Accessory tops for a warehouse robot are placed by pegs, 18 mm in diameter, that drop into its aluminium disc. The pegs would soon wear bare aluminium, so each hole gets a bush: six a robot, 1,800 a year.

With the disc's upper face as zero, the hole is 24 mm in diameter and goes through to 16 mm below. At the top it has a recess 32.4 mm wide and 2 mm deep. Nothing may stand above zero or below the disc. In the worst stop on a slope one peg pushes sideways with 550 N. Some bushes hold a glued light pipe instead of a peg. The face is open to dust, spills and cleaning, and the bushes have to stay in when a peg is pulled out.

Wear and cleaning decide the material: stainless 303 doesn't rust in an open face, and it turns well from bar.

The body is 24.05 mm in diameter and 14 mm long, a press fit in the 24 mm hole, which holds it when a peg is drawn out. A sideways push of 550 N spreads over 24 x 14 mm of aluminium, 1.6 MPa.

A flange 32 mm wide and 2 mm thick lies in the recess. It stops the bush at the right depth and keeps a tilted peg from striking the disc's edge. The whole bush is 16 mm high and so flush on both sides.

The 18.1 mm bore has a 1.2 mm chamfer at its mouth to lead a peg in. The lower rim has 0.8 mm, to start the press fit straight.

The bore is turned to 18.1 mm, +0.05/0, because the 0.05 mm of press closes it by about 0.025 mm. A plain 18 mm bore would end at 17.975 mm, and an 18 mm peg wouldn't drop in. This one leaves the peg about 0.075 mm or more once the bush is pressed in.

The model, in FreeCAD:

```python
"""Locating bush. z = 0 is the flange's underside, 2 mm below the disc's upper face."""

import FreeCAD as App
import Part
from FreeCAD import Vector

LOCATOR_D = 32
LOCATOR_BODY = 24
LOCATOR_BORE = 18.1  # +0.05/0, before pressing, which closes it by about 0.025; for an 18 mm peg


def half_section(points):
    """Half the section of a turned piece, from (diameter, z); a third number chamfers that corner."""
    corners = []
    for k, point in enumerate(points):
        here = Vector(point[0] / 2, 0, point[1])
        if len(point) == 2:
            corners.append(here)
            continue
        for other in (points[k - 1], points[(k + 1) % len(points)]):
            corners.append(here + (Vector(other[0] / 2, 0, other[1]) - here).normalize() * point[2])
    return Part.Face(Part.makePolygon(corners + corners[:1]))


tight = LOCATOR_BODY + 0.05
bush = half_section([(LOCATOR_BORE, -14), (tight, -14, 0.8), (tight, 0), (LOCATOR_D, 0), (LOCATOR_D, 2, 0.5), (LOCATOR_BORE, 2, 1.2)]).revolve(Vector(0, 0, 0), Vector(0, 0, 1), 360)

result = bush
Part.show(result)
```
